One gear drives both lower rolls of a ring bender. It sits on the end of a 35 mm shaft, in front of a ball bearing. Distances run forward from the front face of the bearing's inner ring.

- It meshes with two wheels: module 4, 20 degrees, 54 teeth, 40 mm wide, lying from 6 to 46 mm. Centre distance is 168 mm to each.
- The wheels must turn at 19.4 rpm when the shaft turns at 35.
- The shaft has two opposite 10 x 8 x 50 mm keys and ends at 55 mm. An end washer, 55 mm across and 7 mm thick, is screwed to it and must clamp the gear against the inner ring, which is 52.8 mm across.
- A fixed retainer, with a 72 mm opening, stands out to 5 mm. A shutter passes at 65 mm.
- Load: up to 265 N m at each wheel, reversing at every pass; grease by hand.
- 150 a year.

The speeds ask for 54 × 19.4/35 = 30 teeth, and 4 × (54 + 30)/2 gives exactly the 168 mm centre distance. Each mesh carries 265/0.108 = 2.45 kN, about 43 MPa at the tooth root over 40 mm. C45 with hardened teeth is ample, and hobbing is the normal way to cut them.

The teeth are 42 mm wide, from 6 to 48 mm, so the wheels stay fully in mesh if they sit slightly forward. A 52 mm hub stands out 6 mm at the back. It passes through the retainer, clears it with the teeth by 1 mm, and bears on the inner ring only. At the front the hub stands out 8 mm.

The whole length is 56 mm, 1 mm more than the shaft, so the end washer clamps the gear and not the shaft. The bore has two opposite keyways to share the reversing torque, and is ground after hardening.

The model, in CadQuery:

```python
"""Pinion. Drawn tight onto two keys; its hub holds the inner ring of the front bearing.

z runs rearward from the hub's front end, so the inner ring's front face lies at z = 56.
BACK_Y (that same face), GEAR_Y and PINION_Y run rearward from the front of the machine's base.
"""

import math
import cadquery as cq


def sin(degrees):
    return math.sin(math.radians(degrees))


def cos(degrees):
    return math.cos(math.radians(degrees))


def tan(degrees):
    return math.tan(math.radians(degrees))


SIDES = (1, -1)
KEYS = {12: (4, 4, 2.5, 1.8), 19: (6, 6, 3.5, 2.8), 24: (8, 7, 4, 3.3), 30: (8, 7, 4, 3.3), 35: (10, 8, 5, 3.3),
        40: (12, 8, 5, 3.3), 50: (14, 9, 5.5, 3.8)}  # DIN 6885: width, height, depth in shaft, depth in hub
KEY_CORNER = 0.5
BACK_Y = 200
MODULE = 4
PINION_TEETH = 30
BACKLASH = 0.2
GEAR_Y = 154
GEAR_W = 40
DRIVE_D = 35
PINION_Y, PINION_W, PINION_HUB = 144, GEAR_W + 2, 52
PINION_L, PINION_NOSE = BACK_Y - PINION_Y, GEAR_Y + GEAR_W - PINION_W - PINION_Y


def twin_keyed_bore(d, length, mouth=1):
    """H7 bore with chamfered mouths, and DIN 6885 keyways on +x and -x."""
    r = d / 2
    width, floor = KEYS[d][0], r + KEYS[d][3]
    bore = (
        cq.Workplane("XZ")
        .polyline([(0, 0), (r + mouth, 0), (r, mouth), (r, length - mouth), (r + mouth, length), (0, length)])
        .close()
        .revolve(360, (0, 0, 0), (0, 1, 0))
    )
    keyways = cq.Workplane("XY").rect(2 * floor, width).extrude(length).edges("|Z").fillet(KEY_CORNER)
    return bore.union(keyways)


def polar(radius, degrees):
    return cq.Vector(radius * cos(degrees), radius * sin(degrees), 0)


def gear_teeth(teeth):
    """Involute teeth of 20 degrees, one of them on +x."""
    pitch = MODULE * teeth / 2
    base, root, tip = pitch * cos(20), pitch - 1.25 * MODULE, pitch + MODULE
    form = math.hypot(base, pitch * sin(20) - MODULE / sin(20))

    def half(radius):
        angle = math.acos(base / radius)
        return math.degrees((math.pi * MODULE / 2 - BACKLASH) / (2 * pitch) + tan(20) - math.radians(20) - math.tan(angle) + angle)

    radii = [form + (tip - form) * k / 4 for k in range(5)]
    foot, bend = (180 / teeth - math.degrees(share * MODULE / root) for share in (0.2, 0.46))  # the root's fillet, as the hob leaves it
    edges = []
    for k in range(teeth):
        a = 360 * k / teeth
        edges.append(cq.Edge.makeThreePointArc(polar(tip, a - half(tip)), polar(tip, a), polar(tip, a + half(tip))))
        for s in SIDES:
            flank = cq.Edge.makeSpline([polar(r, a + s * half(r)) for r in radii])
            fillet = cq.Edge.makeSpline(
                [flank.startPoint(), polar(root + 0.19 * MODULE, a + s * bend), polar(root, a + s * foot)],
                tangents=[flank.tangentAt(0) * -1, polar(s, a + s * foot + 90)],
            )
            edges += [flank, fillet]
        edges.append(cq.Edge.makeLine(polar(root, a + foot), polar(root, a + 360 / teeth - foot)))
    return cq.Sketch().face(cq.Wire.assembleEdges(edges)).clean()


hub = cq.Workplane("XY").circle(PINION_HUB / 2).extrude(PINION_L).edges("%CIRCLE").chamfer(0.5)

# The fillets run round the hub where it meets the two faces of the gear
reach = PINION_HUB / 2 + 1
result = (
    cq.Workplane("XY", origin=(0, 0, PINION_NOSE))
    .placeSketch(gear_teeth(PINION_TEETH))
    .extrude(PINION_W)
    .union(hub)
    .edges(cq.selectors.BoxSelector(
        (-reach, -reach, PINION_NOSE - 1), (reach, reach, PINION_NOSE + PINION_W + 1), boundingbox=True))
    .fillet(2)
    .cut(twin_keyed_bore(DRIVE_D, PINION_L))
)
```
